This is the hand nut that locks a drone's folding arm. Zero is the body's face, and distances run out along the arm.

The body carries an M48 x 2 external thread from 0 to 20, then a fork 45.2 mm across out to 44. The arm's end piece, also 45.2 across, seats in that fork and has a flat outer shoulder at 54; beyond it runs a 40 mm tube. Your part pulls on that shoulder, and when undone it slides away along the tube. Leave 4 mm free in front of the body.

Crews tighten it by hand, wet and gloved, to about 5 N m. It mustn't shake loose: a spring tooth under the body reaches in to 26.6 mm from the axis, between 5.5 and 9.5 mm out, and needs something to catch at small steps. We use 400 a year, plus spares for a rental fleet.

5 N m on a 48 mm thread gives about 5/(0.2 × 0.048) = 520 N of pull. On the shoulder, a ring from 40.5 to 45.2 mm, that is only 1.6 MPa, so plastic will do, and it won't score the tube that it slides on. Glass-filled nylon keeps the thread firm.

I mould it as a 66 mm sleeve, 56 across. The bore is moulded to size with 0.6 degrees of draft and is narrowest at the shoulder, 45.5 mm, 0.3 over the arm's end piece. Only the M48 x 2 thread is cut afterwards, in the mouth. It engages over 16 mm, or eight turns.

Twenty-eight grooves run along the outside. They give wet gloves a grip and are also the ratchet for the tooth: one step is 2/28 = 0.07 mm of travel, the most that the nut can shake back. That keeps it from unscrewing, but not tight: 34 mm of damp nylon (6000 MPa), about 600 mm² in section, stretches by only 520 × 34/(600 × 6000) = 0.005 mm, so the pull can be gone well within a step. Only friction in the thread and on the shoulder holds the pull, so crews should try each nut by hand before every flight. The grooves' floor lies 26.4 mm from the axis at the mouth and rises to 26.8 at the inner end, which clears the tooth by at least 0.14 and leaves at least 2.4 mm over the thread.

The part in build123d (millimetres):

```python
"""Lock collar."""

import math
from build123d import *

ARM_D = 40
LOCK_D = 48
LOCK_L = 20
FLANGE_FROM = 49
FLANGE_D = 45.2
FLANGE_T = 5
TUBE_FROM = FLANGE_FROM + FLANGE_T
COLLAR_FROM, COLLAR_RIBS_TO, COLLAR_STEP, COLLAR_TO = 4, 44, 62, 70
COLLAR_D = 56
COLLAR_GROOVES = 28
COLLAR_GROOVE_W = 2.4
COLLAR_GROOVE_R = 26.4
FINE_DRAFT = 0.6


def rise(degrees):
    return math.tan(math.radians(degrees))


def outline(points, inset=0, plane=Plane.XY):
    """A closed polygon as a sketch, drawn in by inset."""
    turn = sum(a[0] * b[1] - a[1] * b[0] for a, b in zip(points, [*points[1:], points[0]]))
    with BuildSketch(plane) as flat:
        Polygon(*(points if turn > 0 else points[::-1]), align=None)
        if inset:
            offset(amount=-inset, kind=Kind.INTERSECTION)
    return flat.sketch


def turned(outside, inside=None):
    """Revolves a profile of (diameter, z), both given from the same end."""
    inside = inside or [(0, outside[0][1]), (0, outside[-1][1])]
    revolve(outline([(d / 2, z) for d, z in [*outside, *inside[::-1]]], plane=Plane.XZ), Axis.Z)


COLLAR_THREAD_TO, COLLAR_BORE = LOCK_L + 2, FLANGE_D + 0.3  # the bore is narrowest at its shoulder
COLLAR_OUTSIDE = [(COLLAR_D - 2, COLLAR_FROM), (COLLAR_D - 0.8, COLLAR_FROM + 1), (COLLAR_D, COLLAR_RIBS_TO - 2), (COLLAR_D - 3.6, COLLAR_RIBS_TO), (COLLAR_D - 4.2, COLLAR_STEP), (COLLAR_D - 6.2, COLLAR_STEP + 1), (COLLAR_D - 6.6, COLLAR_TO)]
COLLAR_SHOULDER = [(COLLAR_BORE, TUBE_FROM), (ARM_D + 0.5, TUBE_FROM), (ARM_D + 0.7, TUBE_FROM + 4.5), (ARM_D + 5, TUBE_FROM + 4.5), (ARM_D + 5.4, COLLAR_TO)]


def collar_bore(z):
    """Moulded to size, with draft; at the mouth it forms the crests of the M48 x 2 thread."""
    return COLLAR_BORE + 2 * (TUBE_FROM - z) * rise(FINE_DRAFT), z


def collar(inside):
    """The ribbed sleeve round a given bore."""
    with BuildPart() as sleeve:
        turned(COLLAR_OUTSIDE, inside + COLLAR_SHOULDER)
        with BuildPart(mode=Mode.PRIVATE) as groove:
            for z, rise, width in ((COLLAR_FROM, 0, COLLAR_GROOVE_W + 0.8), (COLLAR_RIBS_TO - 4, 0.4, COLLAR_GROOVE_W)):
                with BuildSketch(Plane.XY.offset(z)):
                    with Locations((COLLAR_GROOVE_R + rise + 2, 0)):
                        Rectangle(4, width)
            loft()
        with PolarLocations(0, COLLAR_GROOVES):
            add(groove.part, mode=Mode.SUBTRACT)
    return sleeve.part


with BuildPart() as sleeve:
    add(collar([(LOCK_D, COLLAR_FROM), (LOCK_D, COLLAR_THREAD_TO), collar_bore(COLLAR_THREAD_TO)]))

result = sleeve.part
```
